Design the swinging arm that joins an oven door to its hinge. Positions are in mm behind / above the hinge axis, with the door shut.
- Turns on a 5.8 mm pin at 0/0, from 3° behind upright to 86° forward.
- Link rivet, 5.8 mm, at 13.6/7.5; pull 2.2 kN.
- Latch rivet, 3.8 mm, at 11.5/20.5. The latch's bridge wraps the rear edge, 1 to 5.5 above this rivet. It needs a stop there, and a recess when swung 25° back.
- A 7 mm roller on a level line, 9.7 above the axis, is sprung forward to 27 behind it (113 N, plus 19.8 N/mm). The arm must rest on it at 24° forward, and get 3 N m toward shut when upright.
- Shut stop: a slot end at 26/17.
- Door pocket 15.4 x 3.5, centred 4 behind, from 40 to 90 above. The door's foot rests at 30.5 above, behind the pocket.
- Door and dish: 164 N at 180 above.
- 500,000 a year, 130 °C.

One flat plate can be lever, cam and door blade at once, because all its contacts lie in one plane. I blank it from 3 mm C45, then harden it to 48 HRC for the cam and zinc plate it. Steel this hard can crack from the hydrogen that plating leaves in it, so I bake it at 200 °C for 18 hours, starting within 4 hours of plating. That is below its tempering heat, so it stays at 48 HRC.

The blade is 15 mm wide and ends 86 mm above the axis. At its root the load gives 164 × 149.5 / 112.5 = 218 MPa. Three half-sheared pegs stand 0.4 mm out of one face and take up most of the play in the 3.5 mm pocket.

The cam has two flanks joined by a 3 mm nose. At 24° the first presses the roller 8° off its slot line, which gives a 1.5 N m step to rest on. Upright, the second presses at 46° and yields 3.3 N m toward shut. The hollow behind it has a 4.5 mm radius, so the 3.5 mm roller radius fits. A horn above it meets the slot's end. The shoulder carries the door's foot on top and stops the latch underneath.

The part in CadQuery (millimetres):

```python
"""Arm, upright, with the hinge axis at the origin, x behind and y above.

PIVOT, AXLE_X, AXLE_Z, ARM_SLOT_L and HEIGHT are measured in the hinge's frame, from a point 2 in front of the axis and 6 below it.
"""

from math import acos, atan2, cos, degrees, dist, pi, radians, sin, tan
import cadquery as cq

T = 1.5
HEIGHT = 24
PIVOT, EAR_R = (2, 6), 6
PIVOT_D = 6
ARM_SLOT_L = 28
AXLE_X = 29
AXLE_Z = 15.7
LEAN = 24  # ajar on the roller, or held by the latch with the door off
LEAN_SHUT = -3
ARM_T, HORN_R = 3, 1.7
BLADE_X, BLADE_TOP = (-3.5, 11.5), 86
SHOULDER_X, SHOULDER_Y = 19, 30.5  # the door's foot stands on it; its underside is the latch's stop
MARK_D, MARK_DEPTH, MARK_X, MARK_Y, MARK_PITCH = 3.6, 0.4, 7, 47.5, 10
CRANK_R, CRANK_ANGLE, CRANK_D = 15.5, 29, 6
AJAR_SLOPE, AJAR_FLANK, SHUT_SLOPE, SHUT_FLANK = -8, 4, 46, 4
HEEL_R, NOSE_R, HOLLOW_R = 4, 3, 4.5
LATCH_AT = (11.5, 20.5)
LATCH_D = 4
LOBE_R = 5
BRIDGE_Y = (1, 5.5)
LATCH_SWING = 25  # back to its place in use, where its bridge lies in the arm's recess
ROLLER_D = 7


def polar(r, angle, about=(0, 0)):
    return about[0] + r * cos(radians(angle)), about[1] + r * sin(radians(angle))


def from_frame(point, lean):
    return polar(dist(point, PIVOT), degrees(atan2(point[1] - PIVOT[1], point[0] - PIVOT[0])) - lean)


def offset_at(out, aside, angle, about=(0, 0)):
    """The point so far out along the angle, and so far to its left."""
    return polar(aside, angle + 90, polar(out, angle, about))


def belt(circles):
    """Corners (x, y, radius) of a line drawn anticlockwise round circles (x, y, r); a negative r is a hollow."""
    normals = [atan2(b[1] - a[1], b[0] - a[0]) - acos((a[2] - b[2]) / dist(a[:2], b[:2])) for a, b in zip(circles, circles[1:] + circles[:1])]
    corners = []
    for (x, y, r), start, end in zip(circles, normals[-1:] + normals, normals):
        sweep = (end - start) % (2 * pi) - 2 * pi * (r < 0)
        count = 2 if r and abs(sweep) > 2 else 1
        corners += [(*polar(r / cos(sweep / count / 2), degrees(start + sweep * (i + 0.5) / count), (x, y)), abs(r)) for i in range(count)]
    return corners


def outline(corners):
    """The closed wire within corners (x, y, radius)."""
    points, arcs = [cq.Vector(x, y) for x, y, _ in corners], []
    for before, at, after, (*_, r) in zip(points[-1:] + points, points, points[1:] + points[:1], corners):
        back, on = (before - at).normalized(), (after - at).normalized()
        half = back.getAngle(on) / 2
        reach = r / tan(half)
        middle = at + (back + on).normalized() * (r / sin(half) - r)
        arcs.append((at + back * reach, middle, at + on * reach))
    last = arcs[-1][2]
    wire = cq.Workplane("XY").moveTo(last.x, last.y)
    for start, middle, end in arcs:
        if (start - last).Length > 1e-5:
            wire = wire.lineTo(start.x, start.y)
        wire = wire.threePointArc((middle.x, middle.y), (end.x, end.y))
        last = end
    return wire.close()


CRANK = polar(CRANK_R, CRANK_ANGLE)
HEEL = polar(-ROLLER_D / 2 - HEEL_R, AJAR_SLOPE - LEAN, from_frame((AXLE_X, AXLE_Z), LEAN))
NOSE = offset_at(HEEL_R - NOSE_R, AJAR_FLANK, AJAR_SLOPE - LEAN, HEEL)
HOLLOW = offset_at(NOSE_R + HOLLOW_R, SHUT_FLANK, SHUT_SLOPE, NOSE)
HORN = from_frame((ARM_SLOT_L - HORN_R, HEIGHT - T / 2), LEAN_SHUT)  # meets the end of the slot: the shut stop
LATCH_STOP_Y = LATCH_AT[1] + BRIDGE_Y[1]
POCKET = [(*offset_at(LOBE_R + x, BRIDGE_Y[0] + 1, -LATCH_SWING, LATCH_AT), -1) for x in (3.9, 0.7)]
ARM = belt([(0, 0, EAR_R), (*HEEL, HEEL_R), (*NOSE, NOSE_R), (*HOLLOW, -HOLLOW_R), (*HORN, HORN_R), *POCKET,
            (LATCH_AT[0] + LOBE_R + 0.2, LATCH_STOP_Y - 1, -1), (SHOULDER_X - 0.8, LATCH_STOP_Y + 0.8, 0.8),
            (SHOULDER_X - 2, SHOULDER_Y - 2, 2), (BLADE_X[1] + 1.5, SHOULDER_Y + 1.5, -1.5), (BLADE_X[1] - 2.5, BLADE_TOP - 2.5, 2.5),
            (BLADE_X[0] + 2.5, BLADE_TOP - 2.5, 2.5), (BLADE_X[0] - 20, 18, -20)])


def plate(corners, holes, t):
    sketch = outline(corners)
    for x, y, d in holes:
        sketch = sketch.moveTo(x, y).circle(d / 2)
    return sketch.extrude(t / 2, both=True)


ARM_HOLES = [(0, 0, PIVOT_D), (*CRANK, CRANK_D), (*LATCH_AT, LATCH_D)]
MARKS = [(MARK_X, MARK_Y + i * MARK_PITCH) for i in range(3)]

# Three half-sheared pits in the near face; their pegs take up the play in the door's pocket
pits = cq.Workplane("XY", origin=(0, 0, ARM_T / 2)).pushPoints(MARKS).circle(MARK_D / 2).extrude(-MARK_DEPTH)
pegs = cq.Workplane("XY", origin=(0, 0, -ARM_T / 2)).pushPoints(MARKS).circle(MARK_D / 2).extrude(-MARK_DEPTH)
arm = plate(ARM, ARM_HOLES, ARM_T).cut(pits).union(pegs)

result = arm
```
